Between the foot and shin of an artificial leg, this part carries the load and also lets it be measured. Heights count from the root of the foot's pyramid, which is 10 mm high, with four 14° flats, 17 mm across the tip, on a dome of 25 mm radius; four M8 set screws must grip it at up to 7° of tilt. The shin tube, 34 mm outside and 30 mm inside, ends 108 mm above. Four foil gauges, 8 × 12 mm, need one even round section, sheltered from rain and knocks, and a round board of 26.6 × 1.6 mm must sit above them inside the tube. The toe takes 1,200 N, 165 mm ahead, and twist reaches 50 N m. A sock leaves 44 mm of diameter; 200 a year.

Gauges inside a tube are sheltered for nothing, so the whole adapter is a hollow turning in 7075. Around the gauges it is 31 mm outside and 24 mm inside. There 198 N m gives 198,000/1,874 = 106 MPa outside and 82 MPa at the gauges, a strain of about 0.11 %: a strong signal at a safe stress.

The lower end widens to 40 mm for the set screws. Its nest is 25.2 mm square and 14.2 mm deep, from the rim at −2.8 mm up to 11.4 mm, which lets the pyramid tilt by 7°. The upper end is a neck that slips 42 mm into the shin tube and is bonded; 50 N m loads the bond with less than 1 MPa. The tube stands on a small shoulder at 108 mm, so the glue doesn't carry the weight: 1,200/48 = 25 MPa. A recess in the neck's top takes the board, 100 mm above the gauges. The piece is anodised against sweat.

The model, in OpenSCAD:

```openscad
// Ankle adapter.

$fn = 96;

DRILL_POINT = 0.18;  // of the diameter, at 140 degrees
KNEE_HEIGHT = 481;
PYRAMID_TIP = 17;
PYRAMID_HEIGHT = 10;
PYRAMID_ANGLE = 14;
DOME_R = 25;
DOME_CENTRE = 22;
RECEIVER_R = 20;
RECEIVER_BORE_R = 12;
SEAT_R = 16;
// lets the pyramid tilt 7 degrees and leaves each set screw 7.6 mm of thread
NEST_WIDTH = 25.2;
NEST_R = 6;
NEST_DEPTH = 11.4;
SET_SCREW_HEIGHT = 6.5;
PYRAMID_NECK = PYRAMID_TIP - 2 * PYRAMID_HEIGHT * tan(PYRAMID_ANGLE);

function dome(r) = sqrt(pow(DOME_R, 2) - pow(r, 2)) - DOME_CENTRE;

RIM = dome(SEAT_R);
SEAT_STEPS = 16;
RECEIVER_MOUTH = [
    for (i = [0 : SEAT_STEPS])
        let (r = RECEIVER_BORE_R + (SEAT_R - RECEIVER_BORE_R) * i / SEAT_STEPS)
        [r, dome(r)],
    [RECEIVER_R - 1, RIM],
    [RECEIVER_R, RIM + 1]
];
SCREW_TIP = [PYRAMID_NECK / 2 + SET_SCREW_HEIGHT * tan(PYRAMID_ANGLE), 0, SET_SCREW_HEIGHT];
SCREW_OUT = [cos(PYRAMID_ANGLE), 0, -sin(PYRAMID_ANGLE)];
QUARTERS = [0, 90, 180, 270];
SCREW_DRILL = 6.8;
SCREW_DEPTH = 16;
SCREW_TAP = 8;
SCREW_TAP_DEPTH = 14;
SHIN_TUBE_LENGTH = 96;
SHIN_TUBE_TOP = -195;
ANKLE_HEIGHT = 82;
ANKLE_NECK_TOP = 150;
ANKLE_BORE_STEP = 65;
ANKLE_BORE = 25;
ANKLE_SHOULDER = KNEE_HEIGHT + SHIN_TUBE_TOP - SHIN_TUBE_LENGTH - ANKLE_HEIGHT;  // the shin tube stands on it
GAUGE_BOARD_D = 26.6;
GAUGE_BOARD_THICK = 1.6;
GAUGE_BOARD_SEAT = ANKLE_NECK_TOP - GAUGE_BOARD_THICK;
ANKLE_ADAPTER = concat(RECEIVER_MOUTH, [
    [RECEIVER_R, 13],
    [15.5, 22],
    [15.5, ANKLE_SHOULDER],
    [14.96, ANKLE_SHOULDER],
    [14.96, ANKLE_NECK_TOP - 1],
    [14.4, ANKLE_NECK_TOP],
    [GAUGE_BOARD_D / 2 + 0.5, ANKLE_NECK_TOP],
    [GAUGE_BOARD_D / 2 + 0.1, ANKLE_NECK_TOP - 0.4],
    [GAUGE_BOARD_D / 2 + 0.1, GAUGE_BOARD_SEAT],
    [ANKLE_BORE / 2, GAUGE_BOARD_SEAT],
    [ANKLE_BORE / 2, ANKLE_BORE_STEP],
    [RECEIVER_BORE_R, ANKLE_BORE_STEP]
]);

module turned(profile) {
    rotate_extrude()
        polygon(profile);
}

module tapped_hole(d, depth, tap, tap_depth) {
    turned([
        [0, 0],
        [tap / 2, 0],
        [tap / 2, tap_depth],
        [d / 2, tap_depth],
        [d / 2, depth],
        [0, depth + DRILL_POINT * d]
    ]);
}

module receiver_holes() {
    for (a = QUARTERS)
        rotate([0, 0, a])
            translate(SCREW_TIP + SCREW_OUT * SCREW_DEPTH)
                rotate([0, PYRAMID_ANGLE - 90, 0])
                    tapped_hole(SCREW_DRILL, SCREW_DEPTH, SCREW_TAP, SCREW_TAP_DEPTH);
}

module pyramid_nest() {
    translate([0, 0, RIM])
        linear_extrude(NEST_DEPTH - RIM)
            offset(r = NEST_R)
                square(NEST_WIDTH - 2 * NEST_R, center = true);
    receiver_holes();
}

difference() {
    turned(ANKLE_ADAPTER);
    pyramid_nest();
}
```
